Cables of 14 mm overall diameter pass along the axis of a robot's elbow, straight through a hollow gear that spins round them at up to 2,200 rpm. They need a fixed guard, which also has to be the running surface for the gear's grease seal.

Take the housing's outer face as zero and measure inward along the axis:
- 0 to 2: recess, 32 mm diameter
- 2 to 13: bore, 28 mm, where the guard is held
- 20 to 24: lip seal for a 28 mm shaft, turning with the gear
- 30 to 92: hollow reducer, 30 mm clear
- 92 to 108: hole in the next arm link, 32 mm clear; the cables turn off beyond it

The guard goes in from the outer face and must not creep inward. Quantity: 200 a year.

The seal lip slides at π × 0.028 × 2,200 / 60 = 3.2 m/s. That would wear aluminium or plastic, so the guard is C45 steel, turned from tube. Turning alone doesn't make a seal land, though: the steel is then softer than 20 HRC where the lip needs 45, and the lathe's feed marks would pump grease past it. From 17 to 27 mm below the housing's face the tube must be induction hardened to at least 45 HRC, then plunge-ground to Ra 0.2 to 0.8 µm.

The outside is 27.96 mm along nearly its whole length. This one diameter serves as the seal's land and as the seat that is glued into the 28 mm bore. The grinding wheel finishes both in a single plunge, from the collar to the 27 mm mark, so they are true to each other. In the reducer it leaves 1 mm all round.

The bore is 24 mm, which gives the 14 mm cables room to twist as the elbow turns and leaves a 2 mm wall. The outer end is chamfered by 0.5 mm so the cables don't chafe. At the inner end that is too little for the seal: this end has to push through its lip, and with such a chamfer would meet it at 26.96 mm, where a 28 mm seal needs 25.5 mm or less. So the outside of that end has a smooth taper, 4 mm long, down to 25.5 mm. A 0.5 mm chamfer in the bore would then leave a rim only 0.25 mm wide, too sharp for the lip and the cables, so both edges of that end are rounded by 0.3 mm instead.

A collar 31.6 mm across and 1.9 mm thick sits in the recess. It stops the tube at its depth and lies just below the housing's face. At 107 mm overall, the tube ends 1 mm short of the link's far edge.

The part in OpenSCAD (millimetres):

```openscad
// Cable guard for the elbow. Z = 0 is its inner end and Z points outward; the collar's face, at Z = 107, lies 0.1 below the housing's outer face.

$fn = 96;

// J3 tube: carries the harness along the axis
outside = 28;
bore = 24;
length = 107;

// J3 tube tip: smooth taper that opens the seal's lip
tip = 25.5;      // diameter at the inner end
taper = 4;       // length
rounding = 0.3;  // radius of that end's edges

body = outside - 0.04;
collar = outside + 3.6;
collar_level = length - 1.9;
edge = 0.5;  // chamfers of the collar's end

// Points of an arc about centre, from angle a to angle b
function arc(centre, r, a, b, n = 12) =
    [for (i = [0:n]) centre + r * [cos(a + (b - a) * i / n), sin(a + (b - a) * i / n)]];

module tube() {
    lean = atan((body - tip) / 2 / taper);
    tip_centre = [tip / 2 + rounding * tan(lean) - rounding / cos(lean), rounding];
    bore_centre = [bore / 2 + rounding, rounding];

    rotate_extrude()
        polygon(concat(
            arc(tip_centre, rounding, -90, -lean),
            [
                [body / 2, taper],
                [body / 2, collar_level],
                [collar / 2, collar_level],
                [collar / 2, length - edge],
                [collar / 2 - edge, length],
                [bore / 2 + edge, length],
                [bore / 2, length - edge]
            ],
            arc(bore_centre, rounding, 180, 270)
        ));
}

tube();
```
